Warm, damp air must be kept out of a centrifuge's cooled bowl by a seal that closes against the lid and also closes the joint between the bowl and the steel ring over it. Heights are from the top of the bowl's flange, radii from the rotor's axis: the flange is flat from 141 to 156 mm, the ring's underside lies at 4.5 mm and its bore is 150 mm in radius, the deck's top is at 13.5 mm, and the closed lid's underside is at 19.5 mm, flat only out to 146 mm at the rear. A user's hand brings the lid just into contact and a motor draws it down the last 2 mm or so, so the seal must yield softly; it must leave the bowl's 135 mm radius free, work from -11 to 40 °C and bear wiping with 70% ethanol, for 2,000 machines a year.

Both joints are closed by rubber that bends, since a solid section squeezed all round would push back much harder. EPDM stays flexible at -11 °C and bears ethanol, and compression moulding makes the ring without a glued joint.

The foot is a cone 2.5 mm thick measured upright, 2.2 mm square to its faces, that rises 3.2 mm toward its outer edge. Free, that edge stands 5.7 mm high in a 4.5 mm gap, so the steel ring bends it down by 1.2 mm. It then presses on bowl and ring, and follows small errors in the gap.

From the foot, a 2.5 mm wall rises inside the ring's bore to above the deck, which keeps small spills out. It ends in a lip about 2 mm thick that leans inward. The lip's tip lies at 141 to 143 mm radius, inside the lid's flat area yet clear of the bowl's opening. It stands 1.5 mm above the closed lid's underside, and the lid folds it down.

CAD program (OpenSCAD, mm):

```openscad
// Rim gasket. The steel ring bends its conical foot down onto the bowl, the lid its lip.
// Z = 0 lies 211.5 mm below the top of the bowl's flange.

$fn = 360;

DECK = 225;
LINER = DECK + 6;
BOWL_TOP = 211.5;
BOWL_RIM = 156;
MOUTH_R = 150;
GASKET_T = 2.5;
GASKET_RISE = 3.2;

ARC_STEPS = 16;

function xy(c) = [c[0], c[1]];
function unit(v) = v / norm(v);

// The arc of a radius that rounds the corner at c, between its neighbours p and n.
function arc(p, c, n, radius) =
    let (
        a = unit(p - c),
        b = unit(n - c),
        half = acos(a * b) / 2,
        centre = c + unit(a + b) * radius / sin(half),
        start = c + a * radius / tan(half) - centre,
        from = atan2(start[1], start[0]),
        sweep = sign(b[0] * a[1] - b[1] * a[0]) * (180 - 2 * half)
    )
    [for (i = [0 : ARC_STEPS])
        let (t = from + sweep * i / ARC_STEPS)
        centre + radius * [cos(t), sin(t)]];

// The points of a face through corners [u, v] or [u, v, radius].
function outline(corners) =
    let (count = len(corners))
    [for (i = [0 : count - 1])
        let (
            c = corners[i],
            p = corners[(i + count - 1) % count],
            n = corners[(i + 1) % count]
        )
        each len(c) == 3 ? arc(xy(p), xy(c), xy(n), c[2]) : [c]];

// A body of revolution about Z from corners [r, z] or [r, z, radius].
module turned(corners) {
    rotate_extrude()
        polygon(outline(corners));
}

r = MOUTH_R;
heel = BOWL_TOP + GASKET_T;
tip = LINER + 1.5;

turned([
    [r - GASKET_T, BOWL_TOP],
    [r, BOWL_TOP],
    [BOWL_RIM, BOWL_TOP + GASKET_RISE],
    [BOWL_RIM, heel + GASKET_RISE],
    [r, heel],
    [r, DECK + 3, 3],
    [r - 7, tip],
    [r - 9, tip],
    [r - 9, tip - 1],
    [r - GASKET_T, DECK + 2, 1]
]);
```
